Seen from the side, a display cabinet has a broad post at the front and needs a matching upright at the rear. That upright is your part. It also hides the edge of the back panel and the lamp leads behind it.

It is fixed to the outer face of the side wall, which lies 634 mm from the cabinet's middle; the front post's outer face is at 652. The side wall ends 20 mm forward of the cabinet's rear line. Worktop and top board are 1,175 mm apart, and the strip stands between them.

Three 4 x 30 screws come through the 18 mm side wall from inside, 62 mm forward of the rear line, at mid-height and 400 mm above and below it. It bears no load beyond knocks. One piece should serve left and right, 6,000 a year in all. Forward of the rear line there are 247 mm before the post begins.

With no load to carry, looks and simple making decide. I cut it from an MDF moulding of 18 x 85 mm with its four long edges rounded to 4 mm, so each piece needs only a cut to 1,175 mm and three holes.

The 18 mm thickness brings its face flush with the front post. The 85 mm width covers the 20 mm behind the side wall and leaves 65 mm lying on the wall for the screws.

The pilots are 2.8 mm and go 13 mm into the inner face. A 30 mm screw has 12 mm left after the wall, so it neither bottoms nor shows outside. The holes are symmetrical about mid-height, so the strip turned end for end fits the other side of the cabinet.

The model, in FreeCAD:

```python
"""Hutch rear strip, for the upper part of the cabinet, drawn as it stands on the right.

The origin is the strip's centre. X points outward, away from the side wall, Y to the rear and Z up;
the cabinet's rear line is at Y = STRIP_W / 2.
"""

import FreeCAD as App
import Part
from FreeCAD import Vector

HEIGHT = 2010
BASE_HEIGHT = 810
THICK = 25
BOARD = 18
POST_R, STRIP_W = 4, 85
HUTCH_UNDER = HEIGHT - THICK
HUTCH_POST_ROW = ((-400, 0, 400), (-368, 368))
STRIP_SCREW_Y = -62
STRIP_SCREW_LENGTH, STRIP_SCREW_PILOT = 30, 2.8

# The screws start at the inner face of the side board, which lies against the strip
screw_start = -BOARD / 2 - BOARD
screw_y = STRIP_SCREW_Y + STRIP_W / 2

pilots = [
    Part.makeCylinder(
        STRIP_SCREW_PILOT / 2,
        STRIP_SCREW_LENGTH + 1,
        Vector(screw_start, screw_y, z),
        Vector(1, 0, 0),
    )
    for z in HUTCH_POST_ROW[0]
]

length = HUTCH_UNDER - BASE_HEIGHT
strip = Part.makeBox(BOARD, STRIP_W, length, Vector(-BOARD / 2, -STRIP_W / 2, -length / 2))
upright_edges = [e for e in strip.Edges if abs(e.tangentAt(e.FirstParameter).z) > 0.99]
strip = strip.makeFillet(POST_R, upright_edges)
strip = strip.cut(pilots)

result = strip
Part.show(result)
```
